Four earthed M4 screws hold down the live tray of a plasma cleaner. Each needs an insulator that keeps it from the tray and passes on its clamping force. Datum is the tray's top face, on the screw's axis.

- Tray: 6 mm thick, with a slot 8.4 mm wide and 10 mm long. As it warms, the tray slides 0.15 mm along the slot.
- Under the tray: a ceramic post with an 8.4 mm bore.
- On top of your part: a washer 10 × 0.8 mm, a disc spring 0.66 mm high as fitted, and a screw head 7 mm across and 4 mm high. The spring's 10 mm rim presses with 500 N.
- Room: a wafer's edge comes within 22 mm of the axis.

The tray carries 565 V at 50 kHz and may reach 140 °C, in oxygen and CF4 plasma. With four in each machine, we need 600 a year.

Voltage, plasma and 140 °C together call for a ceramic, and I choose alumina. At 600 a year a press die is worth having. Apart from a 0.5 mm chamfer on the rim, the outside only narrows downward and the inside only widens upward, so the bush leaves the die without undercuts. Its fits are wide enough to use it as fired.

An 8 mm shank passes the tray and laps 6 mm into the post, so no bare screw faces the tray's edge. In the slot it has 1 mm free each way, against 0.15 mm of growth.

Above the tray a cup, 16 mm across and 9 mm high, surrounds washer, spring and head. The head ends 1 mm below its rim, and the way over the ceramic from tray to washer is about 17 mm.

The spring's rim presses close to the slot's edge, so the 2.5 mm floor is mostly squeezed and hardly bent. Its shear is 500 / (π × 10 × 2.5) ≈ 6 MPa.

The model, in CadQuery:

```python
"""Tray bush. It keeps the earthed screw from the tray, which its cup presses at z = 0; its shank laps into the post."""

import cadquery as cq

CLEARANCE = {2.5: 2.9, 3: 3.4, 4: 4.5, 5: 5.5, 6: 6.6}
TRAY_T = 6
STANDOFF_EDGE = 0.5
BUSH_D, BUSH_LAP, BUSH_CUP_D, BUSH_CUP_H, BUSH_WELL_D, BUSH_FLOOR = 8, 6, 16, 9, 11, 2.5

end = -TRAY_T - BUSH_LAP
shank = cq.Workplane("XY").circle(BUSH_D / 2).extrude(end).faces("<Z").edges().chamfer(STANDOFF_EDGE)
cup = cq.Workplane("XY").circle(BUSH_CUP_D / 2).extrude(BUSH_CUP_H).faces(">Z").edges().chamfer(STANDOFF_EDGE)
bush = (
    cup.union(shank)
    .faces(">Z")
    .workplane(origin=(0, 0, 0))
    .cboreHole(CLEARANCE[4], BUSH_WELL_D, BUSH_CUP_H - BUSH_FLOOR)
)

result = bush
```
